The right pectoral fin of a transparent robot fish stands off from the head, and this bracket bridges the gap. It should be hardly visible, and give when the fin meets the glass. Datum: a point on the neck axis; x to the fish's left, y aft, z up.

- Head: two 0.6 mm holes run along x into the cheek, at (y, z) = (-8.8, -8.8) and (-12.2, -13.8). The cheek's face is near x = -20, and the holes go right through, 3.4 to 3.9 mm, and open inside the head.
- Fin: clamped by an M2 screw at (-29, 0.6, -14.8). The screw's axis points forward, turned 20 degrees toward the fish's middle and 20 degrees down. That point is on the front face of the fin, a 0.5 mm film, where a root plate lies against it. The plate's spigot reaches 0.4 mm back through the film; behind it come a 0.5 mm washer, the bracket and a nut. A key on the plate stands between the bracket's legs.
- The fin must not turn about x.
- Load: 0.01 N, up to 20 mm beyond the screw.
- Fresh water, for months. Quantity 20,000 a year.

Nearly invisible and springy means thin wire. I use 0.5 mm stainless spring wire, bent in one piece with no joint to rust or crack.

The wire starts in one cheek hole, runs out to the screw, turns round it and returns to the other hole. Two legs, anchored about 6 mm apart, keep the fin from turning, which a single leg in a round hole couldn't do.

The eye is bent to a 1.4 mm radius on the wire's centre, which leaves 2.3 mm inside for the M2 screw. It lies square to the screw, so washer and nut clamp it flat. Every other bend has the same radius, so one bending pin makes them all. Each end hook is 5.8 mm long and goes right through its hole. It is glued there: the wire is 0.1 mm thinner than the hole, and both hooks are straight and parallel, so without glue they would slide out.

The load is small: 0.01 N x 35 mm = 0.35 N mm. Even on one leg that is 0.35 / 0.0123 = 28 MPa, so the wire can be this thin and flex in a knock.

CAD program (build123d, mm):

```python
"""Right bracket."""

import math
from build123d import *

FIN_AT, FIN_SWEEP, FIN_TILT, FIN_DROOP = (29, 0.6, -14.8), 20, 20, 17
FIN_SPIGOT_H = 0.4  # the washer seats on it, and squeezes the film by 20%
FIN_WASHER = (2.2, 7, 0.5)
WIRE_D = 0.5
WIRE_BEND = 1.4
WIRE_KNEES = [(-5.2, 3.1), (-6.7, -3.6)]  # where the legs leave the fin's plane
WIRE_HOOKS, WIRE_HOOK_X, WIRE_HOOK_L = [(-8.8, -8.8), (-12.2, -13.8)], 21.6, 5.8


def fin_frame(side):
    """The fin's front face, at the screw: x outward, y up, z forward on the +x side and aft on the other."""
    sweep_back, tilt = math.radians(FIN_SWEEP), math.radians(FIN_TILT)
    out = Vector(side * math.cos(sweep_back), -math.sin(sweep_back), 0)
    ahead = Vector(-side * math.sin(sweep_back), -math.cos(sweep_back), 0) * math.cos(tilt) - Vector(0, 0, math.sin(tilt))
    return Plane((side * FIN_AT[0], *FIN_AT[1:]), x_dir=out, z_dir=ahead * side)


def plate_frame(side):
    """The root plate's back face: z forward on both sides."""
    fin = fin_frame(side)
    return Plane(fin.origin, x_dir=fin.x_dir.rotate(Axis((0, 0, 0), fin.z_dir), -FIN_DROOP), z_dir=fin.z_dir * side)


def bracket_points(side):
    """Hook, leg, eye round the screw, leg, hook."""
    plate, behind = plate_frame(side), -(FIN_SPIGOT_H + FIN_WASHER[2] + WIRE_D / 2)
    on_plate = lambda u, v: tuple(plate.from_local_coords((u, side * v, behind)))
    legs = [[(side * (WIRE_HOOK_X - WIRE_HOOK_L), y, z), (side * WIRE_HOOK_X, y, z), on_plate(*knee)] for knee, (y, z) in zip(WIRE_KNEES, WIRE_HOOKS)]
    # Both legs are tangent to the eye, and meet beyond it
    upper, lower = (math.atan2(abs(v), -u) - math.asin(WIRE_BEND / math.hypot(u, v)) for u, v in WIRE_KNEES)
    apex = Vector(WIRE_BEND / math.sin((upper + lower) / 2), 0).rotate(Axis.Z, math.degrees(lower - upper) / 2)
    return [*legs[0], on_plate(apex.X, apex.Y), *reversed(legs[1])]


points = bracket_points(-1)
d = WIRE_D
radius = WIRE_BEND

with BuildPart() as part:
    with BuildLine() as path:
        FilletPolyline(*points, radius=radius)
    with BuildSketch(Plane(points[0], z_dir=Vector(points[1]) - Vector(points[0]))):
        Circle(d / 2)
    sweep(path=path.wire())

result = part.part
```
